The toggle tries to lift the crusher's adjusting block at every stroke. This part holds down the block's far side, guides it and ends its forward travel.

Measure forward from the rear wall, inward from the side plate, and up from the top of the block's side wing. The wing lies 58 to 273 mm forward and slides 38 mm back; it must stop when its front reaches 321 mm. It spans from 8 to 120.5 mm inward. There the block's body begins, with an upright flank 10 mm high that needs guiding within 0.5 mm.

Lift: 1.07 MN / 2 = 0.535 MN, 220 times a minute. At the stop a jack may push with 50 kN.

The frame is welded and stress-relieved first. Bearing faces are then finished with a disc cutter of 250 mm, reaching in from the machine's middle. Abrasive dust. Twenty a year.

I square this rib from S355 plate, because it must be welded to side plate and rear wall. Only a raised pad takes the lift and guides the block, and only that pad is finished after welding.

The pad is 158 x 85 mm and 16 mm high. With the block fully back, 112 mm of its length still bears: 0.535 MN / (112 x 85 mm) = 56 MPa. Its inner edge, 120 mm from the side plate, guides the block's flank with 0.5 mm of play. The pad stands 35 mm clear of the side plate, 40 of the stop lip and 123 of the rear wall, so the disc cutter can pass over it.

The body is 194 mm high. The lift acts 77 mm from the side plate and pulls on the lower seam with 0.535 MN x 77 / 194 = 0.21 MN. That edge therefore has a 25 mm bevel for a deep weld.

In front, a lip reaches 20 mm below the wing's top and stops it at 321 mm.

CAD program (FreeCAD, mm):

```python
"""Far guide rib.

x runs rearward, and the rear wall's face lies at x = 453.12; the side plate's face lies at y = 63.5, and the top of the block's wing at z = 290.
"""

import FreeCAD as App
import Part
from FreeCAD import Vector

SHIM_T = 9.53
FAR = 1
INSIDE = 660
SEAM_BEVEL = 25
BED_DEPTH = 5
BLOCK_TOP = 300
BLOCK_BACK = 420
WING_X = 180
WAY_XS = (172, 330)
WAY_YS = (540, 625)
WAY_Z = BLOCK_TOP - 10
SHIMS = 4
SETTING, OVERTRAVEL = SHIMS * SHIM_T, 10  # the block is jacked past the finest setting to let the last shim in and out
FORWARD = SETTING + OVERTRAVEL
GUIDE_X, GUIDE_W, GUIDE_H, GUIDE_LIP, GUIDE_SOLE = 80, 127, 200, 30, BLOCK_TOP + 6
LOCK_Y = INSIDE - GUIDE_W / 2
WAYS_END, STOP_X = BLOCK_BACK + SETTING - BED_DEPTH, WING_X - FORWARD

side = FAR

lip, top = BLOCK_TOP - GUIDE_LIP, BLOCK_TOP + GUIDE_H
corners = [(GUIDE_X, lip), (STOP_X, lip), (STOP_X, GUIDE_SOLE), (WAYS_END, GUIDE_SOLE), (WAYS_END, top), (GUIDE_X, top)]
points = [Vector(x, -GUIDE_W / 2, z) for x, z in corners]
rib = Part.Face(Part.makePolygon(points + points[:1])).extrude(Vector(0, GUIDE_W, 0))

# for the seam that takes the lift, dressed flush
seam = [
    e for e in rib.Edges
    if abs(e.CenterOfMass.y - side * GUIDE_W / 2) < 0.01 and abs(e.CenterOfMass.z - GUIDE_SOLE) < 0.01
]
rib = rib.makeChamfer(SEAM_BEVEL, seam)

# it stands clear of lip, side plate and rear wall, for a disc cutter of 250
x0, x1 = WAY_XS
y0, y1 = sorted(side * (y - LOCK_Y) for y in WAY_YS)
pad = Part.makeBox(x1 - x0, y1 - y0, GUIDE_SOLE - WAY_Z, Vector(x0, y0, WAY_Z))

result = rib.fuse(pad).removeSplitter()
Part.show(result)
```
